The box this lid closes is 318 x 182 mm outside, with its rim 91.5 mm above the floor. Lengths x run from -37 at the front to 281 at the rear.

The lid turns 110 degrees on 5.5 mm shoulder pins at x = 270, height 41, one on each side wall; their heads leave 2.4 mm beside the wall. A foam gasket needs 3.5 mm between rim and lid. A latch collar of 10 mm presses in at x = -17. Through the top, a hand recess needs 30 x 92 mm at x = 34 and a window 84 x 152 mm at x = 175. Both inserts hang on M4 studs, six in all, and a seventh stud takes an earth lead.

One side wall carries two sockets, 56 mm wide at x = 72 and 149, with flaps hinged at height 55. Both side walls have an M25 gland at x = 241, height 29. The owner wants to seal the lid with wire. Drips fall on it indoors. 4,000 a year.

A quantity of 4,000 doesn't pay for a die this large, so the lid is laser-cut from 1 mm galvanised sheet, folded on four sides and powder-coated.

It measures 326 x 186 mm, which leaves 1 mm beside the side walls, and its top lies at 96 mm, so the gasket has its 3.5 mm. Front and rear skirts are 19 mm deep to shed drips. The side skirts have to reach the pins, so they deepen toward the rear, down to 34 mm above the floor, with 5.8 mm holes at the pivots. A round bite of 19 mm radius clears each gland, and on the socket side the skirt is trimmed to a height of 60 mm for the sockets.

The top holds the two openings, seven stud holes and the latch hole. That one is reamed, since the collar is a press fit, and masked from powder together with the earth point. Six 4 mm eyes in the skirts hang the lid for coating and later take the sealing wire.

The part in CadQuery (millimetres):

```python
"""Lid."""

import math

import cadquery as cq

SIDES = (-1, 1)
SHEET = 1
KNOCKOUT_X = 241
LID_X, LID_Y, LID_Z = (-42, 284), 93, 96
CEILING = LID_Z - SHEET
PIVOT_X = 270
PIVOT_Z = 41
LOCK_X = -17
LOCK_D = 10
SHOULDER_D = 5.5
GRIP_X = 34
GRIP_L = 30
GRIP_W = 92
WINDOW_X, WINDOW_L, WINDOW_W = 175, 84, 152
SOCKETS = (72, 149)
GRIP_STUDS = [(18, 58 * s) for s in SIDES]
FRAME_STUDS = [(WINDOW_X + 51 * a, 60 * b) for a in SIDES for b in SIDES]
LID_EARTH = (238, 60)


def bent_sheet(x0, x1, y, z, axis, r):
    """A sheet bent down along two edges parallel to the axis, with the inside radius r."""
    return (
        cq.Workplane("XY", origin=(x0, -y, z))
        .box(x1 - x0, 2 * y, LID_Z - z, centered=False)
        .edges(f"|{axis} and >Z")
        .fillet(r + SHEET)
        .faces(f"<Z or |{axis}")
        .shell(-SHEET)
    )


def window(length, width, x, r):
    """A rounded window through the top."""
    return (
        cq.Workplane("XY", origin=(x, 0, CEILING))
        .box(length, width, SHEET, centered=(True, True, False))
        .edges("|Z")
        .fillet(r)
    )


front, rear = LID_X[0] + 2 * SHEET, LID_X[1] - 2 * SHEET
brow, ear = LID_Z - 19, PIVOT_Z - 7
part = bent_sheet(front, rear, LID_Y, ear, "X", SHEET)

# the skirts deepen toward the pivots and clear the knockouts
part = part.cut(
    cq.Workplane("XZ")
    .polyline([(front, ear), (KNOCKOUT_X, ear), (KNOCKOUT_X, 44), (36, 52), (7, 68), (front, brow)])
    .close()
    .extrude(LID_Y, both=True)
)
part = part.cut(cq.Workplane("XZ").center(KNOCKOUT_X, ear).circle(19).extrude(LID_Y, both=True))

# room for the sockets
top = 170 / 2 - 20 / math.tan(math.radians(65))
part = part.cut(
    cq.Workplane("XZ")
    .center(sum(SOCKETS) / 2 + 7, 50)
    .polyline([(-170 / 2, -10), (170 / 2, -10), (top, 10), (-top, 10)])
    .close()
    .extrude(LID_Y)
)

part = part.union(bent_sheet(LID_X[0], LID_X[1], LID_Y - 2 * SHEET, brow, "Y", SHEET))
part = part.cut(window(GRIP_L, GRIP_W, GRIP_X, 2))
part = part.cut(window(WINDOW_L, WINDOW_W, WINDOW_X, 0.5))

ceiling = cq.Workplane("XY", origin=(0, 0, CEILING))
part = part.cut(ceiling.pushPoints(GRIP_STUDS + FRAME_STUDS + [LID_EARTH]).circle(4 / 2).extrude(SHEET))
part = part.cut(ceiling.pushPoints([(LOCK_X, 0)]).circle(LOCK_D / 2).extrude(SHEET))

part = part.cut(
    cq.Workplane("XZ").center(PIVOT_X, PIVOT_Z).circle(SHOULDER_D / 2 + 0.15).extrude(LID_Y + 1, both=True)
)

eyes = LID_Z - 7.5  # to hang it for coating, and for sealing wire
part = part.cut(cq.Workplane("XZ").center(rear - 19, eyes).circle(2).extrude(LID_Y + 1, both=True))
part = part.cut(
    cq.Workplane("YZ")
    .pushPoints([((LID_Y - 7) * s, eyes) for s in SIDES])
    .circle(2)
    .extrude(LID_X[1] + 1, both=True)
)

result = part
```
